- Guides a vertical 25 mm stainless rod that raises and lowers a sonar under a boat.
- Seat: a 34 mm hole in a 12 mm aluminium plate. Each rod passes two such plates; their facing sides are 456 mm apart and their outer sides 480.
- Stops: a clamp collar on one rod, 45 mm across and 16 mm thick, runs between the two bushes. It must travel exactly 400 mm and strikes them with up to 2.5 kN.
- Side load: 490 N on the lower bush.
- Tilt of the rod from play: under 0.05°.
- Salt spray and silt, no greasing. The bush must not creep out of its plate.
- 120 a year, all four places alike.

Running wet without grease on stainless steel calls for a plastic bearing. Acetal takes up little water, so its bore stays true, and it turns cleanly from bar.

The stops settle the flange. 456 mm less the 16 mm collar and 400 mm of travel leaves 40, so each flange stands 20 mm high. At 42 mm across it meets the collar on about 880 mm², or 2.8 MPa at 2.5 kN.

The bore is 25.3 mm. That 0.3 mm of play over 480 mm is 0.036° of tilt, and leaves room for silt and for the press fit. The bush bears over 38 mm: 490 N/(25 x 38) = 0.52 MPa.

The body is 0.08 mm over the hole and is pressed in. A groove just behind the plate takes a circlip, so flange and clip hold the bush both ways even if the press fit relaxes. The usual 1.6 mm groove would leave the 1.5 mm clip only 0.1 mm to spare behind a plate of exactly 12 mm. Rolled plate can be 0.5 mm thicker, and then the clip would not go in. The groove is therefore 2.2 mm wide, with the extra width away from the flange, which takes plates up to 12.7 mm. In a 12 mm plate a bush that has worked loose can shift 0.7 mm before the clip stops it.

The model, in build123d:

```python
"""Guide bush."""

from build123d import *

ROD_D = 25
PLATE_T = 12
BUSH_D = 34
BUSH_FLANGE = (42, 20)
BUSH_L = 18
BUSH_PLAY = 0.3
CLIP_GROOVE = (32.3, 2.2)  # DIN 471 for 34, but wider than its 1.6, for plates up to 12.7


def outline(corners):
    """A face through corners (x, y) or (x, y, radius)."""
    with BuildSketch() as sketch:
        with BuildLine():
            Polyline(*[c[:2] for c in corners], close=True)
        make_face()
        for c in corners:
            if len(c) > 2:
                fillet(sketch.vertices().sort_by_distance((*c[:2], 0))[0], c[2])
    face = sketch.sketch.face()
    return face if face.normal_at().Z > 0 else -face


def turn(corners, mode=Mode.ADD):
    """Revolve feature about z, through corners (radius, z)."""
    revolve(Plane.XZ * outline(corners), Axis.Z, mode=mode)


BUSH_OUTSIDE = [(BUSH_D / 2 - 0.7, -BUSH_L), (BUSH_D / 2 + 0.04, 1.5 - BUSH_L), (BUSH_D / 2 + 0.04, 0), (BUSH_FLANGE[0] / 2, 0), (BUSH_FLANGE[0] / 2, BUSH_FLANGE[1])]
BUSH_BORE = [((ROD_D + BUSH_PLAY) / 2 + lead_in, z) for lead_in, z in ((0.5, -BUSH_L), (0, 0.5 - BUSH_L), (0, BUSH_FLANGE[1]))]

with BuildPart() as bush:
    turn(BUSH_OUTSIDE + BUSH_BORE[::-1])
    root, width = CLIP_GROOVE
    turn([(root / 2, -PLATE_T - width), (BUSH_D, -PLATE_T - width), (BUSH_D, -PLATE_T), (root / 2, -PLATE_T)], Mode.SUBTRACT)

result = bush.part
```
